Two immersion heaters, a level probe and a drain all enter an autoclave's chamber through one round plate at its lowest point. Design that plate. The origin is the centre of its upper, wetted face.

- Round it: a 3 mm dished head with a 160 mm opening, its inner edge level with the upper face.
- Centre: a drain pipe, 25 mm outside, ending level with that face.
- (±32, ±40): M16 heater studs. Their 29 mm collars land on the upper face, metal on metal, round O-rings of 18 mm bore; nuts pull from below.
- (0, 58) and (−55, 0): a level probe and a capillary gland, both G1/4, screwed in from below.
- (55, 0): a 16 mm earthing boss, welded underneath.

Pressure is 0.24 MPa in use and 0.45 MPa in the water test, without yielding. It sits in hot water and steam up to 134 °C. Yearly need: 1,500.

The heater collars need a flat seat, so this part can't be dished and has to resist pressure by thickness. At 8 mm it sees 1.24 × 0.45 × 80² / 8² = 56 MPa in the water test, before allowing for its holes. At the head's 3 mm the same sum gives 397 MPa, and 304 yields at about 205. The 8 mm also gives each G1/4 fitting six turns of thread, so no bosses are needed for them.

The disc and its openings are laser cut from 304 plate, and the two G1/4 holes are tapped. The heater holes are 16.5 mm: the M16 studs pass freely, and the edge stays 0.75 mm inside the O-ring's bore, so the ring lies wholly on flat metal. The collars end 14 mm short of the rim, which keeps their seats away from the weld to the head. The drain pipe is welded into the centre hole. That hole is 25.5 mm for the 25 mm pipe, and the disc is 159.5 mm for the 160 mm opening. At 25 and 160 mm neither joint would have any clearance, and parts at the wrong end of their tolerances wouldn't go together. The 0.5 mm leaves a gap of 0.25 mm all round, which the weld closes.

The part in CadQuery (millimetres):

```python
"""Floor plate. z = 0 is its underside; the upper, wetted face is at z = 8."""

import cadquery as cq

G14 = (13.157, 1.337, 11.8)
FLOOR_D = 160  # the head's opening
FLOOR_T = 8
HEATER_X = 32
HEATER_Y = 40
HEATER_THREAD = 16
PROBE_Y = 58
BOSS_X = 55
DRAIN_D = 25  # the pipe's outside
WELD_PLAY = 0.5  # on the diameter, so that disc and pipe go in before welding

HEATER_LEGS = [(s * HEATER_X, t * HEATER_Y) for t in (1, -1) for s in (-1, 1)]
FLOOR_PORTS = [(0, PROBE_Y), (-BOSS_X, 0)]  # G1/4, for the level probe and the capillary gland

result = (
    cq.Workplane("XY")
    .circle((FLOOR_D - WELD_PLAY) / 2)
    .circle((DRAIN_D + WELD_PLAY) / 2)
    .extrude(FLOOR_T)
    .cut(cq.Workplane("XY").pushPoints(HEATER_LEGS).circle((HEATER_THREAD + 0.5) / 2).extrude(FLOOR_T))
    .cut(cq.Workplane("XY").pushPoints(FLOOR_PORTS).circle(G14[0] / 2).extrude(FLOOR_T))
)
```
